A crab toy needs two bulging eyes with the look of camera lenses. They are for show only and carry no lamp.
- Mounting: a 3.8 mm round hole in the head's flat face, through a wall 1.4 mm thick, open behind.
- A ring 2.4 mm high stands round the hole, with an inside diameter of 13.7 mm; the eye sits in it and should fill it. The ring is open below, where the face ends 3.8 mm under the hole's centre.
- Above the eye the head's visor juts out 20 mm from the face; its underside lies 6.7 mm over the hole's centre.
- It may stand up to 15 mm out from the face.
- A child pushes it in once, without glue, and it must then stay in for good.
- Yearly need: 400,000.

An eye goes in once, so its barbs need not let go again. Their backs are square, and ABS is springy enough for a single push: with a slit of 7.2 mm the strain stays under 2 %. The barbs catch 1.55 mm behind the face, 0.15 mm beyond the wall, so they snap home reliably.

The flange is 13.2 mm across, which leaves 0.25 mm to the ring, and 0.1 mm under the visor. In front of it the barrel steps in slightly and carries 24 small ribs, like the grip of a lens. A domed lens, 9.4 mm wide, lies sunk in the front, 13 mm from the face.

A solid plug of this size would sink badly and cool slowly. The barrel is hollow from behind, with walls of about 1 to 1.4 mm, and the stem stands free inside it. That also gives the slit its length, since the wall alone is far too thin for it. The stem is cored by 1.8 mm. The front is thicker, from 1.3 mm at the lens's edge to 2.6 mm over that core, so a slight sink may show in the middle of the lens.

The barbs stand out 0.3 mm over the hollow, and a straight core can't be drawn past their square backs. The mould needs two small lifters there, which move off the stem as the eye is ejected.

The part in build123d (millimetres):

```python
"""Eye. It stands on z = 0 and looks along z."""

from math import radians, tan
from build123d import *

WALL = 1.2
DRAFT, FINE_DRAFT = 1, 0.7  # degrees; the less on the stem and its core
LEAD = 0.3  # lead-in chamfer
GRIP = 0.02  # interference on a split end, which keeps a pin from rattling
SOCKET = 3.8
PEG = SOCKET + GRIP
SPLIT_W, SPLIT_L = 1.4, 6.6  # slit that lets a barbed end spring: its width, and a length that this eye doesn't use
STEM_SPLIT_L = 7.2  # the slit's length in this eye, which is of ABS and goes in once: under 2 % of strain
BARB, BARB_L = 0.3, 0.95  # how far a barb stands out, and its length
BOSS = 6.4
STEM_CORE = 1.8
EYE_D = 13.2
EYE_L = 13
EYE_FLANGE_L = 3.8
EYE_RIBS = 24
LENS_D = 9.4
EYE_SEAT = WALL + 0.2
CATCH_PLAY = 0.15


def field(x0, x1, y0, y1, radius=0, mode=Mode.ADD):
    """A rectangle between limits, in the sketch at hand."""
    with Locations(((x0 + x1) / 2, (y0 + y1) / 2)):
        if radius:
            RectangleRounded(abs(x1 - x0), abs(y1 - y0), radius, mode=mode)
        else:
            Rectangle(abs(x1 - x0), abs(y1 - y0), mode=mode)


def block(x0, x1, y0, y1, z0, z1, mode=Mode.ADD):
    """A box between limits, in the part at hand."""
    with Locations(((x0 + x1) / 2, (y0 + y1) / 2, (z0 + z1) / 2)):
        Box(abs(x1 - x0), abs(y1 - y0), abs(z1 - z0), mode=mode)


def turned(*outline):
    """A solid of revolution about z, from (radius, z) corners."""
    with BuildPart() as solid:
        with BuildSketch(Plane.XZ):
            Polygon(*outline, align=None)
        revolve(axis=Axis.Z)
    return solid.part


def drafted(sketch, start, end, taper=DRAFT, edge=0):
    """The sketch at its full size on z = start, narrowing toward z = end, where its rim may be rounded."""
    solids, way = [], 1 if end > start else -1
    for face in sketch.faces():
        with BuildPart() as solid:
            extrude(face.moved(Pos(0, 0, start)), abs(end - start), dir=(0, 0, way))
            draft(solid.faces().filter_by(Plane.XY, reverse=True), Plane((0, 0, start), z_dir=(0, 0, way)), taper)
            if edge:
                fillet(solid.edges().group_by(Axis.Z)[-1 if way > 0 else 0], edge)
        solids += solid.solids()
    return Part(solids)


def post(diameter, start, end, taper=DRAFT):
    """A round boss or core pin that narrows from start to end."""
    return turned((0, start), (diameter / 2, start), (diameter / 2 - abs(end - start) * tan(radians(taper)), end), (0, end))


def peg(diameter, root, tip, taper=0):
    """A pin with a lead-in at its tip: straight if it grips, drafted if it runs."""
    r, lead = diameter / 2 - (abs(tip - root) - LEAD) * tan(radians(taper)), LEAD if tip > root else -LEAD
    return turned((0, root), (diameter / 2, root), (r, tip - lead), (r - LEAD, tip), (0, tip))


def barbed(root, ledge, for_good=False, hole=SOCKET):
    """A pin's end that points down, with a barb toward +y and one toward -y below z = ledge. For good, their backs are square."""
    r, tip, back = hole / 2, ledge - BARB_L, 0 if for_good else BARB + 0.02
    with BuildPart() as end:
        add(peg(PEG, root, tip))
        with Locations((0, BARB), (0, -BARB)):
            add(turned((0, ledge), (r - BARB - 0.02, ledge), (r, ledge - back), (r, ledge - BARB - 0.08), (r - BARB - 0.15, tip), (0, tip)))
    return end.part


def slit(tip, length=SPLIT_L):
    """The room that lets such an end close; its root is round."""
    root = tip + length - SPLIT_W / 2
    with BuildPart() as room:
        block(-BOSS / 2, BOSS / 2, -SPLIT_W / 2, SPLIT_W / 2, tip, root)
        with Locations((0, 0, root)):
            Cylinder(SPLIT_W / 2, BOSS, rotation=(0, 90, 0))
    return room.part


r, barrel, lens, ledge = EYE_D / 2, EYE_D / 2 - 0.4, LENS_D / 2, -EYE_SEAT - CATCH_PLAY
with BuildPart() as eye:
    add(turned((0, 0), (r, 0), (r - 0.07, EYE_FLANGE_L), (barrel, EYE_FLANGE_L), (barrel - 0.2, EYE_L - 0.3), (barrel - 0.5, EYE_L), (0, EYE_L)))
    with BuildSketch() as rib:
        field(barrel - 0.5, r - 0.1, -0.55, 0.55)
    with PolarLocations(0, EYE_RIBS):
        add(drafted(rib.sketch, EYE_FLANGE_L, EYE_L - 1.2))
    with BuildSketch(Plane.XZ) as bezel:  # the lens lies sunk in it
        with BuildLine():
            Polyline((0, EYE_L - 0.4), (0, EYE_L), (lens + 0.1, EYE_L), (lens, EYE_L - 1.3))
            TangentArc((0, EYE_L - 0.4), (lens, EYE_L - 1.3), tangent=(1, 0))
        make_face()
    revolve(bezel.sketch, Axis.Z, mode=Mode.SUBTRACT)
    add(post(2 * (r - WALL - 0.2), 0, EYE_L - 2.6), mode=Mode.SUBTRACT)
    add(post(PEG, 0, EYE_L - 2.6, taper=-FINE_DRAFT))  # stem
    add(barbed(0, ledge, for_good=True))
    add(slit(ledge - BARB_L, STEM_SPLIT_L), mode=Mode.SUBTRACT)
    add(post(STEM_CORE, ledge - BARB_L, EYE_L - 3, taper=FINE_DRAFT), mode=Mode.SUBTRACT)

result = eye.part
```
